Seal for the battery compartment in the underside of a robotic mower. All sizes in mm, from the middle of the compartment:
- The compartment's mouth in the hull is 103 × 75. The pack goes in and out through it.
- The cover is a flat plate of 140 × 104 with corners of radius 14.
- Six spacers on the cover, 7 in diameter, hold it 2.0 off the hull: at (0, ±45) and (±63, ±27). The screws run through them.
- The cover comes off only for service, and the seal must work again afterwards.
- Splashing from wet grass, and hose jets from below (IPX5).
- 40,000 a year, one per mower.

Both faces are flat and the gap is fixed, so a flat ring of closed-cell foam is enough. It is cut on a steel-rule die. Foam 3 mm thick in a 2.0 mm gap is squeezed by a third, which evens out the warp of two moulded faces and leaves the foam enough spring to seal again after service.

The outline follows the cover, 140 × 104 mm. The window of 104 × 76 mm stays about 0.5 mm outside the mouth, so the pack doesn't drag on the foam.

Six 7.2 mm holes fit over the spacers and hold the ring in place on the cover while it is offered up from below. The land is 3.4 mm at its narrowest, beside these holes, and 14 to 18 mm wide elsewhere.

The part in FreeCAD (millimetres):

```python
"""Battery gasket."""

import FreeCAD as App
import Part
from FreeCAD import Vector

FOAM = 3
BATTERY = (100, 72, 28)
BATTERY_SCREWS = [(0, -45), (63, -27), (63, 27), (0, 45)]  # from the battery's middle


def mirrored(half):
    """The whole of a plan that is given by its +x half."""
    return [*half, *((-c[0], *c[1:]) for c in reversed(half) if c[0])]


def oblong(x, y, w, l, r, t=FOAM):
    box = Part.makeBox(w, l, t, Vector(x - w / 2, y - l / 2, 0))
    return box.makeFillet(r, [e for e in box.Edges if e.BoundBox.ZLength > t / 2])


BATTERY_COVER, SPACER_D = oblong(0, 0, 140, 104, 14), 7


def gasket(outer, inner, places, d, t=FOAM):
    holes = [Part.makeCylinder(d / 2, t, Vector(x, y, 0)) for x, y in places]
    return outer.cut([inner, *holes])


BATTERY_GASKET = (BATTERY_COVER, oblong(0, 0, BATTERY[0] + 4, BATTERY[1] + 4, 3), mirrored(BATTERY_SCREWS), SPACER_D + 0.2)

result = gasket(*BATTERY_GASKET)
Part.show(result)
```
